Traverse beam of a take-out robot, 400 a year. Its 150 kg carriage twists it by 1.05 kN m, up to 722 mm past the last stand bolt. Datum: foot centre; x along, y back, z up.

Stand, z 400: M12 threads at x −180/100/400/700/940, y ±35; 10 mm dowels at x −115/940, y 0.

Top, z 498: welded rail strips, |y| 55–85, x −258 to 1852, with M6 every 60 from x −223, y ±72. M8 for belt anchors: x −152/−88/1763/1827, y 35. M8 for stops: x −108.5/1832.5, y −35/−5. M6 for jack block: x −217/−203, y 34. M5 for switch flag: x −162/−138, y −20. M4 for end caps: x −268/1862, y ±30. M10 transport lock: x 512, y 8.

Back, y 100: M6 for shelf, x 909–1809 every 180, z 425/465; for control box, x 210/470/730, z 430.

Twist governs, so the section must be closed. A stock S235 box of 200 x 100 x 8, sawn to 2150 mm, fits the given faces. Its thinnest wall sees 1.05 kN m / (2 x 192 x 91 x 6 mm³), about 5 MPa in shear. Stiffness matters more: over 722 mm it turns 0.6 mrad.

A rolled box isn't flat enough to seat on the stand, so 2 mm is faced off the underside after the strips are welded on. That leaves a 6 mm floor, which the M12 screws clamp. Their heads lie inside the box, so a 22 mm hole in the top over each lets screw and key through. The dowel holes are a slip fit, with 0.02 mm of play. They are 1055 mm apart, so with two round ones the beam wouldn't go onto its dowels if it were 2 K warmer than the stand: 1055 mm x 0.000012/K x 2 K is 0.025 mm. The hole at x 940 is therefore milled out to a slot along x, 10.02 mm wide and 12 mm long.

The 8 mm walls take the M4 to M10 threads directly, without nuts inside. The rail screws' holes run on through the top wall. All holes are drilled in a jig.

The model, in CadQuery:

```python
"""Beam."""

import cadquery as cq

SLIP = 0.02
BELT_BACK = 1.5
RAIL_PITCH, RAIL_COUNT = 60, 35
STOP_L = 25
BUFFER_L = 40
OVERRUN = 3
STAND_H = 400
BEAM_W, BEAM_H, BEAM_WALL, BEAM_X = 200, 100, 8, (-278, 1872)
BEAM_FACED = 2  # milled off the underside
BEAM_TOP = STAND_H - BEAM_FACED + BEAM_H
BEAM_L = BEAM_X[1] - BEAM_X[0]
BEAM_MID = sum(BEAM_X) / 2
X_RAIL_Y = 72
X_RANGE = (-430, 1170)
X_ANCHORS = (-120, 1795)
X_ANCHOR_EAR = 52
X_STOP_Y = -20
X_BELT_Y = 21.5
CAP_MOUTH = 1056  # the upper lip from the middle of the beam
X_SHELF_X = (877, 1841)
CARRIAGE_X = 492
DOG_X = 115


def grid(us, vs):
    return [(u, v) for u in us for v in vs]


def pair(half, about=0):
    return about - half, about + half


BEAM_FLOOR = BEAM_WALL - BEAM_FACED
BEAM_BOLTS = grid((-180, 100, 400, 700, 940), pair(35))
BEAM_DOWELS = grid((-115, 940), [0])
X_ANCHOR_SCREWS = [(x + dx, X_BELT_Y + BELT_BACK + 12) for x in X_ANCHORS for dx in pair(32)]
X_LOCK, X_LOCKED_AT = (-280, 8), 300  # for transport an M10 screw goes through the carriage into the beam, at that place of the traverse
FLAG_SCREWS = grid(pair(12, -150), [-20])
X_JACK = (X_ANCHORS[0] - X_ANCHOR_EAR - 5, X_BELT_Y + BELT_BACK + 11)
JACK_BLOCK_SCREWS = [(X_JACK[0] - v, X_JACK[1]) for v in (26, 40)]
X_STOPS = [CARRIAGE_X + end + s * (DOG_X + OVERRUN + BUFFER_L + STOP_L / 2) for s, end in zip((-1, 1), X_RANGE)]
X_STOP_SCREWS = grid(X_STOPS, pair(15, X_STOP_Y))
CAP_STUDS = grid(pair(CAP_MOUTH + 9, BEAM_MID), pair(30))
X_SHELF_SCREWS = grid([X_SHELF_X[0] + 32 + 180 * k for k in range(6)], (425, 465))
BOX_SCREWS = grid((210, 470, 730), [430])


def make_beam():
    """Box section with its underside faced; the bolts into the stand are reached through holes in its top."""
    inner_h = BEAM_H - 2 * BEAM_WALL
    cavity = (
        cq.Workplane("YZ", origin=(BEAM_X[0], 0, STAND_H + BEAM_FLOOR + inner_h / 2))
        .rect(BEAM_W - 2 * BEAM_WALL, inner_h)
        .extrude(BEAM_L)
        .edges("|X")
        .fillet(4)
    )
    faced = cq.Workplane("XY", origin=(BEAM_MID, 0, BEAM_TOP - BEAM_H)).box(
        BEAM_L, BEAM_W, BEAM_FACED, centered=(True, True, False)
    )
    beam = (
        cq.Workplane("YZ", origin=(BEAM_X[0], 0, BEAM_TOP - BEAM_H / 2))
        .rect(BEAM_W, BEAM_H)
        .extrude(BEAM_L)
        .edges("|X")
        .fillet(12)
        .cut(cavity)
        .cut(faced)
    )

    floor = cq.Workplane("XY", origin=(0, 0, STAND_H + BEAM_FLOOR))
    beam = beam.copyWorkplane(floor).pushPoints(BEAM_BOLTS).hole(13.5, BEAM_FLOOR)
    beam = beam.copyWorkplane(floor).pushPoints(BEAM_DOWELS[:1]).hole(10 + SLIP, BEAM_FLOOR)
    # the beam may be warmer than the stand
    beam = beam.copyWorkplane(floor).pushPoints(BEAM_DOWELS[1:]).slot2D(12, 10 + SLIP).cutBlind(-BEAM_FLOOR)

    # the strips' threads run on through the wall
    beam = (
        beam.copyWorkplane(cq.Workplane("XY", origin=(BEAM_MID, 0, BEAM_TOP)))
        .rarray(RAIL_PITCH, 2 * X_RAIL_Y, RAIL_COUNT, 2)
        .hole(6, BEAM_WALL)
    )
    top = cq.Workplane("XY", origin=(0, 0, BEAM_TOP))
    for d, spots in (
        (22, BEAM_BOLTS),
        (10, [(CARRIAGE_X + X_LOCKED_AT + X_LOCK[0], X_LOCK[1])]),
        (8, X_ANCHOR_SCREWS + X_STOP_SCREWS),
        (6, JACK_BLOCK_SCREWS),
        (4, CAP_STUDS),
        (5, FLAG_SCREWS),
    ):
        beam = beam.copyWorkplane(top).pushPoints(spots).hole(d, BEAM_WALL)

    back = cq.Workplane("XZ", origin=(0, BEAM_W / 2 - BEAM_WALL, 0))
    return beam.copyWorkplane(back).pushPoints(X_SHELF_SCREWS + BOX_SCREWS).hole(6, BEAM_WALL)


result = make_beam()
```
